- Carries an 18 kg laser source on the left side of a travelling upright.
- Datum: the upright's left face, its rear face, and the level of the source's feet.
- Upright: 200 mm deep, corner radius 15. M8 threads 32 and 102 mm in front of the rear face, 45 and 120 mm below the feet.
- Source: 100 mm wide, from 88 to 188 mm out from the left face. It reaches from 143 mm behind the rear face to 122 mm in front of it.
- Its feet have M6 threads 106 and 170 mm out, 118 mm behind and 97 mm in front of the rear face.
- A separate stay holds the source's top.
- Keep clear of a cable trough 132 mm in front of the rear face.
- The upright starts at 2 m/s². 20 a year.

More than half of the source stands behind the upright, so the shelf has to reach back past the face it is screwed to. One piece of 6 mm S235 does both: laser-cut, bent once with an 8 mm inside radius, and powder-coated.

The top reaches 190 mm out, past the source's far side, and 265 mm front to back, as deep as the source. The leg hangs down 140 mm with four 9 mm holes. It is only 110 mm wide, because behind the upright there is nothing to screw it to. The top narrows towards it on a slant.

At the bend, not counting the gusset that is welded in, the source's weight gives 177 N x 0.138 m = 24 N m. On a section 110 x 6 mm, 660 mm³, that is 37 N/mm², and 10 more in shear, as the source's centre lies behind the leg. Four 6.6 mm holes take the M6 foot screws from below. The front edge stays 10 mm clear of the trough.

CAD program (CadQuery, mm):

```python
"""Shelf. The upright's left face is x = 0, with the source toward -x; the source's feet stand at y = 0, with y up.
z runs forward, and the upright's rear face is at z = 218."""

import cadquery as cq

CLEARANCE = {3: 3.4, 4: 4.5, 5: 5.5, 6: 6.6, 8: 9, 10: 11, 12: 13.5}  # ISO 273

SHELF_T, SHELF_BEND, SHELF_LEG, SHELF_ZS, SHELF_ROOT, SHELF_REACH = 6, 8, 140, (75, 340), 230, 190
SHELF_SCREW_YS, SHELF_SCREW_ZS = (-45, -120), (250, 320)
RIDER_W = 100
RIDER_OFF = -138

outer = SHELF_BEND + SHELF_T

shelf = (
    cq.Workplane("XY", origin=(0, 0, SHELF_ZS[0]))
    .moveTo(0, -SHELF_LEG)
    .lineTo(0, -outer)
    .tangentArcPoint((-outer, 0), relative=False)
    .lineTo(-SHELF_REACH, 0)
    .lineTo(-SHELF_REACH, -SHELF_T)
    .lineTo(-outer, -SHELF_T)
    .tangentArcPoint((-SHELF_T, -outer), relative=False)
    .lineTo(-SHELF_T, -SHELF_LEG)
    .close()
    .extrude(SHELF_ZS[1] - SHELF_ZS[0])
)

relief = (
    cq.Workplane("ZX", origin=(0, -SHELF_LEG, 0))
    .polyline([
        (SHELF_ZS[0], 0),
        (SHELF_ZS[0], RIDER_OFF + RIDER_W / 2),
        (SHELF_ROOT, -4 * SHELF_T),
        (SHELF_ROOT, 0),
    ])
    .close()
    .extrude(SHELF_LEG)
)

upright_holes = (
    cq.Workplane("YZ", origin=(-SHELF_T, 0, 0))
    .pushPoints([(y, z) for y in SHELF_SCREW_YS for z in SHELF_SCREW_ZS])
    .circle(CLEARANCE[8] / 2)
    .extrude(SHELF_T)
)

rider_holes = (
    cq.Workplane("ZX", origin=(0, -SHELF_T, 0))
    .pushPoints([(z, x) for x in (RIDER_OFF - 32, RIDER_OFF + 32) for z in (SHELF_ZS[0] + 25, SHELF_ZS[1] - 25)])
    .circle(CLEARANCE[6] / 2)
    .extrude(SHELF_T)
)

result = shelf.cut(relief).cut(upright_holes).cut(rider_holes)
```
